An independent cut-out stops an oven's heaters if the chamber wall reaches 620 °C. Its sensing bulb needs a guide that holds it against the wall and lets it be changed from behind.
- Bulb: 3 in diameter, on a stem of the same size; the sensitive part is the first 70.
- It lies on the outside of the chamber's left wall, midway between two heater rods whose axes are 56 apart. Distances run back from the cabinet's front: the chamber ends at 371, and a heater clamp ends at 279.5.
- Insulation covers the wall and reaches back to 447. There a compression fitting for 6 mm tube, 15 deep, clamps the stem.
- The way through the insulation is 8 wide and 6 deep.
- Normal wall temperature 570 °C; it must take heat from the wall quickly. No vacuum here.
- 300 ovens a year, one in each.

The fitting at the rear asks for 6 mm tube, and the way through the insulation has room for no more. So the guide is a plain length of 6 × 1 tube in 316L, sawn to 162. It can be welded to the stainless wall and stands 570 °C without a coating.

The length follows from both ends. At the rear the tube fills the fitting's 15 mm socket, to 462. In front it starts at 300. The bulb's sensitive 70 then lies between 300 and 370, wholly on the chamber, which ends at 371. Starting further back would leave part of it in the insulation, where it would read low. The heater clamp is still 20 away.

The bore of 4 leaves 0.5 round the bulb. It slides in and out from behind, yet stays close to metal that is welded to the wall. The front end can stay open, as there is no vacuum on this side.

The part in OpenSCAD (millimetres):

```openscad
// Bulb pocket. z runs back from its front end, which lies 300 behind the cabinet's front.

$fn = 96;

SOCKET = 15;
CHAMBER_D = 368;
WALL = 3;
VESSEL_END = CHAMBER_D + WALL;
INSULATION = 76;
SLAB_END = VESSEL_END + INSULATION;
POCKET_Y = 300;
SMALL_D = 6;
TUBE_WALL = 1;
UNION_Y = SLAB_END;  // the fitting starts where the insulation ends

length = UNION_Y + SOCKET - POCKET_Y;
eps = 0.01;

difference() {
    cylinder(d = SMALL_D, h = length);
    translate([0, 0, -eps])
        cylinder(d = SMALL_D - 2 * TUBE_WALL, h = length + 2 * eps);
}
```
